An air-balanced arm is parked by folding it beside its boom and lowering it onto a rest. With its tool removed the arm wants to float up, so the rest also carries a latch.

Datum: x out from the mounting pad's face, y up from the boom's mid-height.
- The pad is 36 wide and spans y = -60 to 60. It has M8 threads at y = 26 and 46.
- The parked arm is a tube 60 wide and 120 high, with corners of radius 6. It lies from x = 75 to 135 with its underside at y = -10, and comes down from above.
- The latch is a bought plunger, thread M16 x 1.5. Its 8 mm pin reaches 12 mm past a 13 mm wall into an 18 mm hole in the tube's outer side, 16 above the underside. At least 4 mm must stay engaged if the arm is pushed sideways.
- Loads: 1,100 N down, 810 N up on the pin.
- 120 a year.

The rest needs a finger under the tube and a wall outside it for the plunger. I mill both in one piece from 25 mm aluminium plate, which needs no weld and no mould.

The outer lip is 13 thick, from x = 139 to 152, and has the M16 x 1.5 thread at y = 6. It stands 4 mm off the tube, so 8 mm of the pin enter the hole. A heel at x = 72 stops the tube after 3 mm of sideways shift, which leaves 5 mm engaged. The seat between them is thus 67 wide. Lip and heel have sloped leads of 6 and 4 mm to guide the tube down.

Just outside the heel the finger is 36 deep. 1,100 N at 33 mm make 36 N m there, about 7 MPa. The upward pull bends it harder: 810 N at 62 mm, where the tube's outer wall meets the pin, make 50 N m, about 9 MPa.

The body reaches down to y = -50, well below the screws, so the parked weight presses its foot on the pad. The upward pull presses its top on the pad instead, and loads the lower screw with about 2.7 kN.

The part in build123d (millimetres):

```python
"""Parking hook. The folded arm is lowered onto its finger; x runs out from the boom, y is up."""

from build123d import *

CRANK_OFFSET = 145
BOOM_W = 60
HOOK_T = 25
HOOK_BODY = 41
HOOK_L = 152
HOOK_SCREWS = (26, 46)
HOOK_TOP, HOOK_SEAT, HOOK_UNDER = 75, -10, -50
HOOK_LIP = 25
HOOK_LIP_T = 13
HOOK_LEAD = 6
HOOK_PAD_T = 10
HOOK_HEEL, HOOK_HEEL_LEAD, HOOK_HEEL_GAP = 15, 4, 3  # a step at the finger's root stands inside the parked arm, and keeps it on the latch's pin
LATCH_UP = 16
LATCH_THREAD = 16
LATCH_PITCH = 1.5
ARM_W = 60
LOW = (Align.CENTER, Align.CENTER, Align.MIN)


def hole(at, along, d, depth, **more):
    """A drilled hole; depth is that of its full diameter."""
    return dict(at=at, along=along, d=d, depth=depth, **more)


def drill(holes):
    """Cuts the holes into the part that is being built: threads at their major diameter, blind holes with the drill's point."""
    for h in holes:
        with Locations(Plane(h["at"], z_dir=h["along"])):
            Cylinder(h.get("ream", h["d"]) / 2, h["depth"], align=LOW, mode=Mode.SUBTRACT)
            if "tap" in h:
                Cylinder(h["tap"] / 2, h["tap_depth"], align=LOW, mode=Mode.SUBTRACT)
            if "countersink" in h:
                Cone(h["countersink"] / 2, 0, h["countersink"] / 2, align=LOW, mode=Mode.SUBTRACT)
            if h.get("blind"):
                with Locations((0, 0, h["depth"])):
                    Cone(h["d"] / 2, 0, 0.3 * h["d"], align=LOW, mode=Mode.SUBTRACT)


def round_off(sketch, radius, *places):
    """Rounds the corners of the sketch that lie nearest to these places."""
    fillet([sketch.vertices().sort_by_distance((*p, 0))[0] for p in places], radius)


HOOK_HOLES = [hole((HOOK_BODY, y, HOOK_T / 2), (-1, 0, 0), 9, HOOK_BODY + 1) for y in HOOK_SCREWS]
LATCH_TAPS = [hole((HOOK_L, HOOK_SEAT + LATCH_UP, HOOK_T / 2), (-1, 0, 0), LATCH_THREAD - LATCH_PITCH, HOOK_LIP_T + 8, tap=LATCH_THREAD, pitch=LATCH_PITCH, tap_depth=HOOK_LIP_T + 5)]

top, throat = HOOK_SEAT + HOOK_LIP, (HOOK_L - HOOK_LIP_T, HOOK_SEAT)
tip = [(HOOK_L, HOOK_SEAT - 26), (HOOK_L, top + HOOK_LEAD), (HOOK_L - HOOK_LIP_T + HOOK_LEAD, top + HOOK_LEAD), (HOOK_L - HOOK_LIP_T, top)]
face, step = CRANK_OFFSET - (BOOM_W + ARM_W) / 2 - HOOK_PAD_T - HOOK_HEEL_GAP, HOOK_SEAT + HOOK_HEEL
heel = [(face, HOOK_SEAT), (face, step - HOOK_HEEL_LEAD), (face - HOOK_HEEL_LEAD, step), (HOOK_BODY, step)]
with BuildPart() as part:
    with BuildSketch() as outline:
        Polygon((0, HOOK_UNDER), (HOOK_BODY, HOOK_UNDER), *tip, throat, *heel, (HOOK_BODY, HOOK_TOP - 15), (0, HOOK_TOP), align=None)
        round_off(outline, 3, *tip)
        round_off(outline, 7, throat, heel[0], heel[-1], (HOOK_BODY, HOOK_TOP - 15))
    extrude(amount=HOOK_T)
    drill(HOOK_HOLES + LATCH_TAPS)

result = part.part
```
